- Closes the back of a robot's connector housing and carries every plug the customer connects. IP65, plugged and unplugged by hand.
- Datum: centre of the housing's opening; x across, y downward.
- Housing: opening 280 × 242 mm in a face 340 × 307 mm. A 3 mm O-ring runs round the opening on a 288 × 250 mm line. M5 threads lie outside it at (±152, ±133) and (±152, 0).
- Power socket: needs a 50 × 112 mm cutout and four M5 screws at ±26 and ±72 mm. Its flange is 68 × 158 mm, and its cable leaves downward.
- Two round sockets with M20 × 1.5 threads, 27 mm across flats.
- One air coupling, M16 × 1.5, 23 mm across flats.
- One M8 earth screw, reachable from both sides.
- No room for nuts behind the sockets. Where the fittings sit is free.
- 1,500 a year.

With no room for nuts, the panel itself must hold the threads, and that sets its thickness. In 6 mm steel an M20 × 1.5 thread has four turns; 3 mm would leave two. The plate is also stiff enough to press on the O-ring between screws that stand up to 304 mm apart.

I laser-cut it from S235 at 324 × 286 mm, inside the housing's face all round, break the edges, tap the threads and paint it, leaving the earth contacts bare. The six screw holes lie outside the O-ring, so they need no sealing. Eight other threads go right through the plate inside it. The gaskets that come with the sockets seal the two M20 threads and the power socket's cutout. That leaves six: four M5 for the power socket, the M8 for the earth screw and the M16 for the air coupling. Left dry, they would let water in and miss IP65, so these five screws and the coupling go in with a thread locker that also seals. The earth current passes through the bare faces and does not need the thread.

The power socket goes to (90, −45). Its flange then ends at y = 34, and the data socket at (115, 75) keeps 25 mm from it. The second round socket and the air coupling sit on the other side at (−70, 30) and (−70, 80). Their hexagons are at least 21 mm apart, enough for a spanner. The earth thread is at (10, 95), between the two groups.

The model, in build123d:

```python
"""Connector panel."""

import math
from dataclasses import dataclass
from build123d import *

STOCK = 3  # left on a casting wherever it is machined
LEAD = 0.8  # lead-in chamfer of a seat
CENTRE = ((0, 0),)
CUT = Mode.SUBTRACT


@dataclass(frozen=True)
class Holes:
    """Like holes in a face. kind: drill, tap or ream. sink: diameter and depth of a counterbore."""
    face: Plane
    at: tuple
    d: float
    depth: float
    kind: str = "drill"
    blind: bool = False
    sink: tuple = ()
    pitch: float = 0  # if not coarse
    cone: float = 0  # diameter of a 90 degree countersink
    to_cone: bool = False  # reamed right down to the drill's point


@dataclass(frozen=True)
class Seat:
    """A round recess, bore or spot face. cored: the diameter that is open before it is cut. honed: sized to H7 after milling."""
    face: Plane
    d: float
    depth: float
    cored: float = 0
    at: tuple = CENTRE
    lead: float = LEAD
    honed: bool = False


@dataclass(frozen=True)
class Land:
    """A faced ring that stands free."""
    face: Plane
    d: float
    cored: float = 0


@dataclass(frozen=True)
class Spigot:
    """A pilot, and the faced ring round it."""
    face: Plane
    d: float
    pilot: float
    height: float


@dataclass(frozen=True)
class Flat:
    """Faced rectangles that stand free."""
    face: Plane
    length: float
    width: float
    at: tuple = CENTRE


@dataclass(frozen=True)
class Groove:
    """A slot with round ends along the face's x: a keyseat, or a flat across a shaft."""
    face: Plane
    length: float
    width: float
    depth: float


@dataclass(frozen=True)
class RingGroove:
    """A circlip's groove in a bore. Its face is the flank that bears."""
    face: Plane
    d: float
    width: float


def facing(way, x=0, y=0, z=0):
    """The plane through a point that looks along an axis ("-Y") or a vector."""
    if isinstance(way, str):
        way = [float(way[0] + "1") * (axis == way[1]) for axis in "XYZ"]
    out = Vector(*way).normalized()
    across = Vector(0, 1, 0) if abs(out.X) > 0.7 else Vector(1, 0, 0)
    return Plane((x, y, z), across - out * across.dot(out), out)


def corners(x, y):
    return (x, y), (-x, y), (-x, -y), (x, -y)


PITCH = {3: 0.5, 4: 0.7, 5: 0.8, 6: 1, 8: 1.25, 10: 1.5, 12: 1.75, 16: 2, 20: 2.5, 24: 3}  # ISO 261
DRILL_POINT = 140
PANEL, PANEL_T, PANEL_BOLTS = (324, 286), 6, (*corners(152, 133), (152, 0), (-152, 0))
MOTOR_SOCKET_AT, DATA_SOCKET_AT, TOOL_SOCKET_AT, AIR_INLET_AT, EARTH_AT = (90, -45), (115, 75), (-70, 30), (-70, 80), (10, 95)
MOTOR_SOCKET_CUTOUT = (50, 112)
MOTOR_SOCKET_BOLTS = corners(26, 72)
PANEL_TOP = facing("+Z", z=PANEL_T)
# These threads go right through inside the O-ring: M5, M8 and M16 take a sealing thread locker, and the M20 sockets have gaskets
PANEL_JIG = (
    Holes(PANEL_TOP, tuple((x + MOTOR_SOCKET_AT[0], y + MOTOR_SOCKET_AT[1]) for x, y in MOTOR_SOCKET_BOLTS), 5, PANEL_T, "tap"),
    Holes(PANEL_TOP, (DATA_SOCKET_AT, TOOL_SOCKET_AT), 20, PANEL_T, "tap", pitch=1.5),
    Holes(PANEL_TOP, (AIR_INLET_AT,), 16, PANEL_T, "tap", pitch=1.5),
    Holes(PANEL_TOP, (EARTH_AT,), 8, PANEL_T, "tap"),
)


def drum(face, d, z0, z1, mode=Mode.ADD, at=CENTRE):
    """Extrudes circles along a face's normal."""
    with BuildSketch(face.offset(z0)) as circles:
        with Locations(*at):
            Circle(d / 2)
    extrude(circles.sketch, z1 - z0, dir=face.z_dir, mode=mode)


def outline(points, r=0):
    """A polygon with rounded corners."""
    with BuildSketch() as shape:
        Polygon(*points, align=None)
        if r:
            fillet(shape.vertices(), r)
    return shape.sketch


def rectangle(x0, x1, y0, y1, r=0):
    return outline(((x0, y0), (x1, y0), (x1, y1), (x0, y1)), r)


def centred(length, width, r=0):
    return rectangle(-length / 2, length / 2, -width / 2, width / 2, r)


def prism(face, sketch, z0, z1, mode=Mode.ADD, soft=0, draft=0):
    """Extrudes a sketch along a face's normal; soft rounds the edges of its far end, and draft narrows it that way."""
    with BuildPart() as block:
        extrude(face.offset(z0) * sketch, z1 - z0, dir=face.z_dir, taper=draft)
        if soft:
            fillet(block.faces().sort_by(Axis(face.origin, face.z_dir))[-1].edges(), soft)
    add(block.part, mode=mode)


def spun(points, face=Plane.XY):
    """The solid that (r, z) points sweep about a face's normal."""
    with BuildPart() as solid:
        with BuildSketch(Plane.XZ):
            Polygon(*points, align=None)
        revolve(axis=Axis.Z)
    return face.location * solid.part


def pilot(holes):
    """Diameter, full depth and point length of the drill that opens these holes."""
    pitch = holes.pitch or PITCH.get(holes.d, 0)
    d = {"drill": holes.d, "tap": holes.d - pitch, "ream": round(holes.d - 0.3, 1)}[holes.kind]
    deeper = {"drill": 0, "tap": 3 * pitch, "ream": 0 if holes.to_cone else 2}[holes.kind] * holes.blind
    return d, holes.depth + deeper, d / 2 / math.tan(math.radians(DRILL_POINT / 2)) * (d <= 25)


def cutter(cut):
    """The room that one machined feature takes, about its own centre."""
    over = STOCK + 1
    with BuildPart() as room:
        if isinstance(cut, Flat):
            prism(Plane.XY, centred(cut.length + 4, cut.width + 4), 0, over)
        elif isinstance(cut, Land):
            drum(Plane.XY, cut.d + 4, 0, over)
        elif isinstance(cut, Spigot):
            r, rim = cut.pilot / 2, cut.d / 2 + 2
            add(spun([(r, 0), (rim, 0), (rim, cut.height + 1), (r - LEAD - 1, cut.height + 1), (r, cut.height - LEAD)]))
        elif isinstance(cut, Groove):
            with BuildSketch(Plane.XY.offset(-cut.depth)):
                SlotOverall(cut.length, cut.width)
            extrude(amount=cut.depth + over)
        elif isinstance(cut, RingGroove):
            drum(Plane.XY, cut.d, -cut.width, 0)
        elif isinstance(cut, Seat):
            r = cut.d / 2
            mouth = [(r, -cut.lead), (r + cut.lead, 0)] if cut.lead else []
            add(spun([(0, -cut.depth), (r, -cut.depth), *mouth, (r + cut.lead, over), (0, over)]))
        else:
            d, depth, point = pilot(cut)
            if cut.blind:
                add(spun([(0, -depth - point), (d / 2, -depth), (d / 2, 0), (0, 0)]))
            drum(Plane.XY, cut.d, -cut.depth - (not cut.blind), 1)
            if cut.sink:
                drum(Plane.XY, cut.sink[0], -cut.sink[1], 1)
            if cut.cone:
                add(spun([(0, -cut.cone / 2), (cut.cone / 2 + 1, 1), (0, 1)]))
    return room.part


def spots(face, at=CENTRE, height=0):
    """Places on a face, each with z along its normal."""
    return [face.location * Pos(x, y, height) for x, y in at]


def machine(cuts):
    """Takes machined features off the part that is being built."""
    if cuts:
        add([place * room for cut, room in zip(cuts, map(cutter, cuts)) for place in spots(cut.face, getattr(cut, "at", CENTRE))], mode=CUT)


def plate(sketch, thickness, *holes):
    """A flat cut piece; holes: (diameter, places)."""
    with BuildPart() as piece:
        extrude(sketch, thickness, dir=(0, 0, 1))
        for d, at in holes:
            drum(Plane.XY, d, 0, thickness, CUT, at)
    return piece.part


def panel_blank():
    with BuildPart() as panel:
        add(plate(centred(*PANEL, 6), PANEL_T, (6, PANEL_BOLTS)))
        prism(Plane.XY, Pos(*MOTOR_SOCKET_AT) * centred(*MOTOR_SOCKET_CUTOUT, 4), 0, PANEL_T, CUT)
    return panel.part


blank = panel_blank()
cuts = PANEL_JIG

with BuildPart() as piece:
    add(blank)
    machine(cuts)

result = piece.part
```
